- Fixes how far a drone's spray lance slides into its guide, and turns the flat spray fan to the right angle.
- Lance tube: 25 mm aluminium. The stop's contact face lies 216 mm from the tube's inlet end.
- Guide: flat face round a 25.2 mm bore whose mouth opens to 28.2 mm. In that face is a hole of 6.5 mm diameter, 10 mm deep, 21 mm to the side of the lance axis and level with it. The fan must lie level too.
- The nozzle's fan direction is known only once the nozzle is tight, so the stop must be set to it then.
- Load: 36 N jet recoil into the guide; allow 200 N for a bump against a wall.
- Wet, fitted and removed by hand on every job.
- Yearly need: 50.

The fan's angle comes out differently on each lance, so the stop is a plain ring that turns freely until it is bonded. It is sintered in PA12, peg included.

The ring is 30 mm across and 24 mm long, with a 25.3 mm bore that leaves a thin gap for adhesive. Over that length the bond covers 1,885 mm², so a 200 N bump shears it with only 0.1 MPa.

Because the guide's mouth opens to 28.2 mm, a 30 mm ring alone would touch on a narrow rim. An arm 12 mm wide and 8 mm thick adds contact area beside the bore and carries the peg at 21 mm.

The peg is 6 mm in diameter and 8 mm long, so it can't reach the bottom of the 10 mm hole and the faces meet first. A 1.5 mm chamfer on its tip helps it in.

The part in OpenSCAD (millimetres):

```openscad
// Lance stop. Bonded on once the nozzle is tight, with its peg in line with the fan

$fn = 96;

PRINT_GAP = 0.3;
STOP_D = 30;
STOP_L = 24;
STOP_PEG_X = 21;
STOP_PEG = [6, 8];
LANCE_D = 25;

peg_d = STOP_PEG[0];
peg_l = STOP_PEG[1];
arm_t = 8;
arm_w = 12;
peg_chamfer = 1.5;
eps = 0.01;

// Upright peg with its foot at z = 0 and its lower rim chamfered
module peg(d, length, c) {
    rotate_extrude()
        polygon([[0, 0], [d / 2 - c, 0], [d / 2, c], [d / 2, length], [0, length]]);
}

// Slot between two points on the x axis
module stadium(x0, x1, width, height) {
    linear_extrude(height)
        hull()
            for (x = [x0, x1])
                translate([x, 0]) circle(d = width);
}

module stop() {
    difference() {
        union() {
            cylinder(d = STOP_D, h = STOP_L);
            stadium(0, STOP_PEG_X, arm_w, arm_t);
        }
        translate([0, 0, -eps])
            cylinder(d = LANCE_D + PRINT_GAP, h = STOP_L + 2 * eps);
    }
    translate([STOP_PEG_X, 0, -peg_l])
        peg(peg_d, peg_l + eps, peg_chamfer);
}

stop();
```
